A servo reads its output angle with a potentiometer, and this small part turns the potentiometer's shaft with the output gear. The gear offers a pocket 2 mm deep in its underside. In plan it is a 4.4 mm circle on the axis and a 2.5 mm circle 1.7 mm to the -x side, joined by straight flanks. The sensor's shaft comes up on the axis; it is 3 mm thick with one flat, 0.75 mm from the axis on the +x side. Any looseness here becomes steering error, so there must be none between gear and shaft, and the shaft must go in only one way round. The torque is just the sensor's friction, over ±90°, in grease. We build 1,500 servos a year with one in each.

No play at ordinary tolerances calls for something that gives. I mould the coupler in acetal, which slides well and lets small ribs crush.

The body follows the pear-shaped pocket with a 0.02 mm press and is 2 mm high. Three ribs outside, one on the nose and one on each flank, stand 0.05 mm beyond the pocket's wall.

The bore is 3.1 mm with its flat 0.8 mm from the axis, so the shaft enters easily. Two ribs on that flat then reach 0.1 mm past the shaft's own flat, to 0.65 mm from the axis, and are crushed by it. The shaft can lean a little in the sensor, and the bore leaves 0.05 mm behind it. From ribs that reach only 0.05 mm it backs away until the crush is nil, and any tolerance then leaves play; these keep 0.05 mm to crush. The single flat fixes the angle. The ribs taper at both ends, so they start to crush gently.

The tail is cut flat at 2.4 mm from the axis, while the pocket reaches 2.95 mm. The gate's mark sits in that gap and can't hold the coupler off its seat.

CAD program (CadQuery, mm):

```python
"""Sensor coupler. Its tail is flattened, so that the gate's mark stands clear of the pocket."""

import math
import cadquery as cq

EDGE = 0.15
COUPLER_D, COUPLER_TAIL_D, COUPLER_TAIL_X, COUPLER_END_X = 4.4, 2.5, -1.7, -2.4  # pear-shaped, so that it fits its pocket one way round
COUPLER_H, COUPLER_PRESS, BLADE_PLAY = 2, 0.02, 0.1
COUPLER_FLANK = math.acos((COUPLER_D - COUPLER_TAIL_D) / 2 / COUPLER_TAIL_X)  # the way its straight flanks face
RIB_R, RIB_X, RIB_PITCH, RIB_PRESS = 0.3, -1.3, 1.4, 0.05  # crush ribs take all play out of the sensor's drive
POT_SHAFT = 3
POT_FLAT_X = 0.75


def polar(radius, angle):
    return radius * math.cos(angle), radius * math.sin(angle)


def coupler_outline(press=0):
    r = (COUPLER_D + press) / 2
    x0, y0 = polar(r, COUPLER_FLANK)
    # where the straight flanks meet the flattened tail
    end_y = (r - COUPLER_END_X * math.cos(COUPLER_FLANK)) / math.sin(COUPLER_FLANK)
    return (
        cq.Workplane("XY")
        .moveTo(COUPLER_END_X, -end_y)
        .lineTo(x0, -y0)
        .threePointArc((r, 0), (x0, y0))
        .lineTo(COUPLER_END_X, end_y)
        .close()
    )


def blade_outline(play=0):
    """The sensor shaft's end. Its one flat faces +x when the wiper is at mid-track."""
    r, flat_x = (POT_SHAFT + play) / 2, POT_FLAT_X + play / 2
    flat_y = math.sqrt(r**2 - flat_x**2)
    return cq.Workplane("XY").moveTo(flat_x, -flat_y).threePointArc((-r, 0), (flat_x, flat_y)).close()


coupler = coupler_outline(COUPLER_PRESS).extrude(COUPLER_H).faces("|Z").edges().chamfer(EDGE)
coupler = coupler.cut(blade_outline(BLADE_PLAY).extrude(COUPLER_H))
bore_edges = [e for face in coupler.faces("|Z").vals() for wire in face.innerWires() for e in wire.Edges()]
coupler = coupler.newObject(bore_edges).chamfer(EDGE)

rib = (
    cq.Workplane("XZ")
    .polyline([(0, 0), (RIB_R, 2 * RIB_R), (RIB_R, COUPLER_H - 2 * RIB_R), (0, COUPLER_H)])
    .close()
    .revolve(360, (0, 0, 0), (0, 1, 0))
)
x, y = polar(COUPLER_D / 2 - RIB_X * math.cos(COUPLER_FLANK) + RIB_PRESS - RIB_R, COUPLER_FLANK)
# the bore's ribs reach further by the room behind the shaft, into which it backs away
for at, across in ((RIB_X + x, 2 * y), (POT_FLAT_X - BLADE_PLAY / 2 - RIB_PRESS + RIB_R, RIB_PITCH)):
    for side in (-1, 1):
        coupler = coupler.union(rib.translate((at, side * across / 2, 0)))
coupler = coupler.union(rib.translate((COUPLER_D / 2 + RIB_PRESS - RIB_R, 0, 0)))

result = coupler
```
